- Runs from front to rear in the floor frame of an air shower, under the joint between cabin floor and side cabinet.
- Fits between two rails of 50 × 50 mm tube that stand 1,100 mm apart, level with them above and below.
- Datum: mid-length, top face. Floor joists 50 mm wide and 25 mm high butt against the cabin side at 0, ±250 and ±460 mm, their tops 22.2 mm down. Two more, at ±517 mm, are flush with the top.
- M6 cabinet screws enter on the centreline at ±145 and ±435 mm. A 3 × 20 mm strip inside lengthens their threads and is fixed from above, 20 mm beside each.
- M5 screws of the door guides enter at ±510 mm, 10 mm either side of the centreline, through a 2 mm sill plate.
- Load: 1,500 N from a person at mid-length, plus 1,720 N of machine weight spread along it.
- Yearly need: 400.

Person and cabinet both load this member, so bending comes first. A 50 × 50 × 3 mm tube of 304 stainless has about 7,200 mm³ at a hole. Taken as simply supported, 1,500 × 1,100/4 + 1,720 × 1,100/8 = 649 N m, or 90 MPa. That is under half the yield strength of 304.

The tube is sawn square to 1,100 mm and welded between the rails. Both ends are then shut, so a 3 mm vent in the underside lets hot air out during welding.

The 3 mm wall also has to hold threads. At the four M6 holes an inner strip brings the thread to 6 mm; 8 mm holes beside them take its plug welds. The four M5 holes lie beyond the strip, but there the sill adds its 2 mm, which makes 5 mm. In both places the thread is one screw diameter long. All are tapped after welding, so the layers share one continuous thread.

The model, in CadQuery:

```python
"""Base bearer. Its length lies along x; the origin is mid-length at the middle of the section, 25 mm below the top face."""

import cadquery as cq

DEPTH = 1200
TUBE, TUBE_R = 50, 4  # side of the square tube, and its outer corner radius
BASE_WALL = 3
VENT_D = 3  # lets the air out of a tube that is welded shut
PLUG_WELD_D = 8
PLUG_WELD_OFFSET = 20
LEAF_Y = -540
GUIDE_PITCH = 20
GUIDE_SCREW_Y = 30
CABINET_SCREW_YS = (-435, -145, 145, 435)
HOLE_DEPTH = 8  # through one wall only

LENGTH = DEPTH - 2 * TUBE
BORE = TUBE - 2 * BASE_WALL
FLOOR_SCREWS = [(y, 0) for y in CABINET_SCREW_YS]
PLUG_WELDS = [(y + PLUG_WELD_OFFSET, 0) for y in CABINET_SCREW_YS]
GUIDE_SCREW_SPAN = -2 * (LEAF_Y + GUIDE_SCREW_Y)

bore = cq.Workplane("XY").box(LENGTH, BORE, BORE).edges("|X").fillet(TUBE_R - BASE_WALL)

bearer = (
    cq.Workplane("XY")
    .box(LENGTH, TUBE, TUBE)
    .edges("|X")
    .fillet(TUBE_R)
    .cut(bore)
    .faces("<Z")
    .workplane(origin=(0, 0, 0))
    .hole(VENT_D, HOLE_DEPTH)
    .faces(">Z")
    .workplane(origin=(0, 0, 0))
    .pushPoints(FLOOR_SCREWS)
    .hole(6, HOLE_DEPTH)  # M6
    .faces(">Z")
    .workplane(origin=(0, 0, 0))
    .pushPoints(PLUG_WELDS)
    .hole(PLUG_WELD_D, HOLE_DEPTH)
    .faces(">Z")
    .workplane(origin=(0, 0, 0))
    .rarray(GUIDE_SCREW_SPAN, GUIDE_PITCH, 2, 2)
    .hole(5, HOLE_DEPTH)  # M5
)

result = bearer
```
